- Stops a conveyor's chain, and the magnet bars on it, from rising against the bed.
- In mm: x from the tail edge, y from the centreline.
- The pin line runs level from x 90 for 325, curves up to 60° at radius 482, climbs 765, then bends over by 79° at radius 483.
- Oiled rollers, 19.05 diameter and 9.53 wide, run at y -99.5. The chain's pitch is 31.75, and a jam tightens it to about 1 kN.
- The rail lies on a web's edge 10.4 above the pin line, and is stitch welded to the wall. Eleven fingers of that web, 16 wide and 2 thick, pass it along the wall, the first at 35 from x 90, then every 220, measured along the pin line.
- The wall is at y -114.5, and the bars end at y -89. The bed's underside is 19.2 above the pins on the incline, where bars run 3.5 below it.
- Rollers enter from a tail sprocket whose axle moves back as far as x 106. They run one way only.
- 150 a year.

In the lower curve a tight chain tries to cut the corner upward. At 1 kN each roller pushes with 1000 x 31.75 / 482 = 66 N, and the magnets' pull on the work adds to it. This rail keeps the bars' near ends off the bed. The rollers can rise 0.9, so 2.6 of the 3.5 gap remains.

It is a 3 mm strip, laser cut and rolled to the chain's line, about 2.28 m long. S355 resists the rollers' line contact better than plain mild steel. Its top stays 5.8 below the bed on the incline.

The 22 width runs from the wall to 2.2 past the roller's inner edge, and leaves 3.5 to the bars' ends. Eleven notches, 20 x 2.2, let the web's fingers through with 2 free at each end.

The rail runs level from 16 behind the axle's last place, so it already covers a bar that leaves the sprocket. Its tip reaches 22 further back. It flares up by 12° over 20 to admit the rollers, and narrows to 12 so that a bar slightly askew isn't caught.

The part in CadQuery (millimetres):

```python
"""Near keep rail. The origin lies on the pin line, 90 from the tail edge, and in the middle of the rail's width, at 103.5 from the centreline toward -y. z is up."""

from math import copysign, cos, degrees, pi, radians, sin, tan
import cadquery as cq

SIDES = NEAR, FAR = -1, 1
INFEED_Z, CROWN_Z = 140, 1283
TAIL_WALL_X, INFEED_L = 25, 394
INCLINE, DROOP = 60, 27  # degrees: the rise, the fall past the crown
LOWER_R, UPPER_R, NOSE_R = 457, 508, 101.6
PITCH = 31.75
ROLLER_D = 19.05
HEAD_TEETH = 15
RAIL_W = 22  # the sprockets keep the taut chains in line, and the bars' ends 3.5 clear of the rails' edges
RAIL_T, RAIL_PLAY, RAIL_HEAD_GAP = 3, 0.85, 70
TRACK_X = 90
WEB_T = 2
FINGER_W = 16
FINGER_SS = range(35, 2240, 220)
NOTCH_PLAY = (2, 0.2)
FLARE_L, FLARE, FLARE_R, RAIL_TAPER = 20, 12, 12, (18, 5)  # a rail's lead-in: length, degrees and radius for the rollers, and its taper in plan for the bars
AIR_GAP, INCLINE_GAP = 7, 3.5  # under the infeed and at the sprockets, where a bar's corners swing out; and on the incline, where the work needs the pull


class Route:
    """A line of straights and arcs in the side view. A leg is a length, or (radius, degrees turned to the left)."""

    def __init__(self, *legs, start=(0, 0, 0)):
        self.start, self.legs, self.marks = start, legs, [0]
        for leg in legs:
            self.marks.append(self.marks[-1] + (leg[0] * radians(abs(leg[1])) if isinstance(leg, tuple) else leg))
        self.length = self.marks[-1]

    def pose(self, s, rise=0):
        """x, z and heading at s along the line, rise to its left."""
        x, z, heading = self.start
        a = radians(heading)
        for leg, s0, s1 in zip(self.legs, self.marks, self.marks[1:]):
            run = min(s, s1) - s0
            if run <= 0:
                break
            if isinstance(leg, tuple):
                r = copysign(leg[0], leg[1])
                x, z, a = x + r * (sin(a + run / r) - sin(a)), z - r * (cos(a + run / r) - cos(a)), a + run / r
            else:
                x, z = x + run * cos(a), z + run * sin(a)
        return x - rise * sin(a), z + rise * cos(a), degrees(a)

    def point(self, s, rise=0):
        return self.pose(s, rise)[:2]

    def seat(self, s, y=0, rise=0):
        """A place on the line: x along it, z to its left."""
        x, z, heading = self.pose(s, rise)
        a = radians(heading)
        return cq.Plane(origin=(x, y, z), xDir=(cos(a), 0, sin(a)), normal=(-sin(a), 0, cos(a)))

    def band(self, low, high):
        """The section of a sheet that follows the line between two rises."""
        spans = list(zip(self.legs, self.marks, self.marks[1:]))
        back = [(leg, b, a) for leg, a, b in reversed(spans)]
        section = cq.Workplane("XZ").moveTo(*self.point(0, low))
        for rise, run in ((low, spans), (high, back)):
            if rise == high:
                section = section.lineTo(*self.point(self.length, high))
            for leg, a, b in run:
                if isinstance(leg, tuple):
                    section = section.threePointArc(self.point((a + b) / 2, rise), self.point(b, rise))
                else:
                    section = section.lineTo(*self.point(b, rise))
        return section.close()


SLOPE = radians(INCLINE)
INCLINE_L = (CROWN_Z - INFEED_Z - (LOWER_R + UPPER_R) * (1 - cos(SLOPE))) / sin(SLOPE)
CURVE_S = TAIL_WALL_X + INFEED_L
HEAD_R = PITCH / 2 / sin(pi / HEAD_TEETH)
CHAIN_DEPTH = NOSE_R - HEAD_R


def keep_track(tail_x):
    """The chain's pitch line along the keep rail, from where the rail's lead-in ends."""
    lift, crown = AIR_GAP - INCLINE_GAP, radians(INCLINE + DROOP)  # the chains near the bed through the lower curve, and fall away over the crown
    crown_r = UPPER_R - CHAIN_DEPTH
    return Route(CURVE_S - tail_x - lift / sin(SLOPE), (LOWER_R + CHAIN_DEPTH, INCLINE), INCLINE_L + lift / tan(SLOPE) - lift / tan(crown),
                 (crown_r, degrees(RAIL_HEAD_GAP / crown_r) - INCLINE - DROOP))


ON_ROLLER = ROLLER_D / 2 + 0.05
TRACK = keep_track(TRACK_X)
KEEP_RISE = ON_ROLLER + RAIL_PLAY
NOTCH = (FINGER_W + 2 * NOTCH_PLAY[0], 2 * (WEB_T + NOTCH_PLAY[1]))  # about the keep rail's edge


def rail_line(rise):
    """The middle line of a rail beside the pitch line, with its lead-in flared away from the chain."""
    middle, away = rise + RAIL_T / 2, copysign(FLARE, rise)
    lead_in = Route(FLARE_L, (FLARE_R, away), start=(0, 0, -away))
    x, z = lead_in.point(lead_in.length)
    legs = [(leg[0] - middle * copysign(1, leg[1]), leg[1]) if isinstance(leg, tuple) else leg for leg in TRACK.legs]
    return Route(*lead_in.legs, *legs, start=(-x, middle - z, -away))


def chain_rail(rise):
    line = rail_line(rise)
    strip = line.band(-RAIL_T / 2, RAIL_T / 2).extrude(RAIL_W / 2, both=True)
    # The corners cropped off the rail's tip
    length, width = RAIL_TAPER
    for side in SIDES:
        corner = (
            cq.Workplane(line.seat(0, side * RAIL_W / 2))
            .polyline([(0, 0), (0, -side * width), (length, 0)])
            .close()
            .extrude(RAIL_T, both=True)
        )
        strip = strip.cut(corner)
    return strip


def make_near_keep_rail():
    """Notched for the track web's fingers."""
    rail = chain_rail(KEEP_RISE)
    for s in FINGER_SS:
        rail = rail.cut(cq.Workplane(TRACK.seat(s, NEAR * RAIL_W / 2, KEEP_RISE)).box(*NOTCH, 4 * RAIL_T))
    return rail


result = make_near_keep_rail()
```
